Here is the carrier between a robot's tool flange and a carton gripper. Origin at the flange's centre, x along the gripper.

The flange above is ISO 9409-1-100-6-M8, Ø125: six M8 on Ø100, the first on the x axis, and an 8 mm pin at y 50. A centring ring of Ø39.8 comes down in the middle. Under the plate run two beams along y, 60 mm wide and 280 long, at x ±170. They have M6 threads at x ±162, y ±51 and ±95. A rotary union hangs in the middle on four M4 screws on Ø66, at 45° to the axes, put in from below.

The gripper must come off from above without touching the flange's bolts. All that hangs here may reach 80 kg, stopped at 5 m/s². Stay inside 440 x 310 mm. Hands touch the edges. 200 a year.

A flat plate does it all: 6061-T6, 8 mm thick, laser-cut to 400 x 280 so that it covers both beams.

Each beam carries half of 80 x (9.81 + 5) N, about 590 N, at 112 mm beyond the outermost flange bolt. On the section there, 8 mm gives 590 x 112 / 2,680 = 25 MPa on average, low enough to leave room for the higher stress beside the flange.

Eight countersunk M6 holes open upward, so the whole gripper drops off with a key from above. The middle hole is Ø40 for the ring, the bolt holes are Ø9, and only the pin hole is reamed to 8 mm. The union's four M4 threads are cut straight into the plate. Two slots, 104 x 14 mm, lie at y ±92.

The plate is too long to tumble, so the mill breaks its outline and slots by 0.4 mm on both sides before powder coating.

The model, in build123d:

```python
"""Gripper plate. Its underside lies at z = 0, and the flange bears on its top at z = 8."""

import math
from collections import namedtuple
from build123d import *

STOCK = 3
PITCH = {3: 0.5, 4: 0.7, 5: 0.8, 6: 1, 8: 1.25, 10: 1.5, 12: 1.75, 16: 2, 20: 2.5}
CORE = {3: 2.5, 4: 3.3, 5: 4.2, 6: 5, 8: 6.8, 10: 8.5, 12: 10.2, 16: 14}
CLEAR = {3: 3.4, 4: 4.5, 5: 5.5, 6: 6.6, 8: 9, 10: 11, 12: 13.5, 16: 17.5, 20: 22}
EDGE_BREAK = 0.4
Bolts = namedtuple("Bolts", "pcd count size")
FLANGE_BORE = 40
FLANGE_BOLTS = Bolts(100, 6, 8)
FLANGE_PIN = 8
FLANGE_PIN_AT = (0, FLANGE_BOLTS.pcd / 2)
GRIP = (400, 280)
GRIP_T = 8
GRIP_SLOT, GRIP_SLOT_Y = (90, 14), 92
MANIFOLD_Y = 73
MANIFOLD_SCREWS = [(a * 162, b * 22) for a in (1, -1) for b in (1, -1)]
UNION_SCREWS = Bolts(66, 4, 4)
PZ = (0, 0, 1)
NZ = (0, 0, -1)


def up(z, x=0, y=0, turn=0):
    return Plane((x, y, z), polar(1, turn), (0, 0, 1))


def polar(radius, angle):
    return radius * math.cos(math.radians(angle)), radius * math.sin(math.radians(angle))


def ring(bolts, half=True):
    """The points of a bolt circle, straddling its x axis unless half is False."""
    return [polar(bolts.pcd / 2, (k + half / 2) * 360 / bolts.count) for k in range(bolts.count)]


def shifted(points, by):
    return [(x + by[0], y + by[1]) for x, y in points]


def spots(at, points):
    return [at.location * Pos(*p) for p in points]


def turned(profile, at=Plane.XY):
    """The solid that a profile of (radius, z) sweeps about the normal of at."""
    return at.location * Solid.revolve(Face(Wire.make_polygon([(r, 0, z) for r, z in profile])), 360, Axis.Z)


def oblong(width, height, corner):
    face = Face.make_rect(width, height)
    return face.fillet_2d(corner, face.vertices())


def stadium(length, d):
    """A slot from the origin along x."""
    r = d / 2
    return Face(Wire([Edge.make_line((0, -r), (length, -r)), Edge.make_three_point_arc((length, -r), (length + r, 0), (length, r)),
                      Edge.make_line((length, r), (0, r)), Edge.make_three_point_arc((0, r), (-r, 0), (0, -r))]))


def slot(length, d):
    """The same about the origin."""
    return stadium(length, d).moved(Pos(-length / 2, 0))


Seat = namedtuple("Seat", "name at d depth lead above island", defaults=(0, 0, STOCK + 1, 0))
Slot = namedtuple("Slot", "name at length d depth above", defaults=(STOCK + 1,))
Holes = namedtuple("Holes", "name at points d depth kind thread above pitch point", defaults=("drill", 0, 0, 0, 140))


def tapped_through(name, at, points, size, thick, fine=0):
    pitch = fine or PITCH[size]
    return Holes(name, at, points, size, thick + 4 * pitch, "tap", thick + 2.5 * pitch, 0, fine)


def drill_for(f):
    return (f.d - f.pitch if f.pitch else CORE[f.d]) if f.kind == "tap" else round(f.d - (0.2 if f.d <= 13 else 0.5), 1) if f.kind == "ream" else f.d


def cutters(feature):
    """The solids that a machined feature takes away."""
    f = feature
    if isinstance(f, Slot):
        return [f.at.location * Solid.extrude(stadium(f.length, f.d).moved(Pos(0, 0, -f.depth)), (0, 0, f.depth + f.above))]
    r, top = f.d / 2, f.above + 0.01
    if isinstance(f, Seat) and f.island:
        inner = [(f.island / 2, -f.depth), (f.island / 2, -f.lead), (f.island / 2 - f.lead, 0), (f.island / 2 - f.lead, top)]
        return [turned([*inner, (r, top), (r, -f.depth)], f.at)]
    if isinstance(f, Seat):
        wall = [(r, -f.lead), (r + f.lead, 0), (r + f.lead, top)] if f.lead else [(r, top)]
        return [turned([(0, top), (0, -f.depth), (r, -f.depth), *wall], f.at)]
    tip = drill_for(f) / 2
    point = 0 if f.kind == "spot" else tip / math.tan(math.radians(f.point / 2))
    wall = {"tap": [(tip, -f.thread), (r, -f.thread), (r, top)], "ream": [(r, -f.depth), (r, top)], "sink": [(r, r - f.thread / 2), (f.thread / 2, 0), (f.thread / 2, top)]}.get(f.kind, [(r, top)])
    hole = turned([(0, top), (0, -f.depth - point), (tip, -f.depth), *wall])
    return [hole.moved(spot) for spot in spots(f.at, f.points)]


def machined(blank, features):
    with BuildPart(mode=Mode.PRIVATE) as part:
        add(blank)
        for feature in features:
            add(cutters(feature), mode=Mode.SUBTRACT)
    return part.part


def disc(d, at=(0, 0)):
    return Face(Wire.make_circle(d / 2)).moved(Pos(*at))


def pierced(outline, *cutouts):
    """A flat outline less its cut-outs, each a face or (points, diameter)."""
    with BuildSketch(mode=Mode.PRIVATE) as sketch:
        add(outline)
        for cutout in cutouts:
            add([disc(cutout[1], at) for at in cutout[0]] if isinstance(cutout, tuple) else cutout, mode=Mode.SUBTRACT)
    return sketch.face()


def outlines(face):
    """Its outline and its slots, without the round holes."""
    return [face.outer_wire(), *(wire for wire in face.inner_wires() if len(wire.edges()) > 1)]


def sunk(name, at, points, size, thick):
    """Holes for ISO 10642 screws."""
    return Holes(name, at, points, CLEAR[size], thick + 1, "sink", round(2.24 * size, 1))


GRIP_SCREWS = [p for y in (MANIFOLD_Y, -MANIFOLD_Y) for p in shifted(MANIFOLD_SCREWS, (0, y))]


def gripper_plate_flat():
    slots = [slot(*GRIP_SLOT).moved(Pos(0, y)) for y in (GRIP_SLOT_Y, -GRIP_SLOT_Y)]
    return pierced(oblong(*GRIP, 3), disc(FLANGE_BORE), *slots, (ring(FLANGE_BOLTS, False), CLEAR[FLANGE_BOLTS.size]))


def gripper_plate_features():
    face = up(GRIP_T)
    return [Holes("pin hole", face, [FLANGE_PIN_AT], FLANGE_PIN, GRIP_T + 2, "ream"), sunk("gripper", face, GRIP_SCREWS, 6, GRIP_T), tapped_through("rotary union", face, ring(UNION_SCREWS), 4, GRIP_T)]


flat = gripper_plate_flat()
thickness = GRIP_T
features = gripper_plate_features()
sides = (PZ, NZ)

with BuildPart(mode=Mode.PRIVATE) as part:
    extrude(flat, thickness, (0, 0, 1))
    chamfer([edge for side in sides for wire in outlines(part.faces().sort_by(Axis((0, 0, 0), side))[-1]) for edge in wire.edges()], EDGE_BREAK)

result = machined(part.part, features)
```
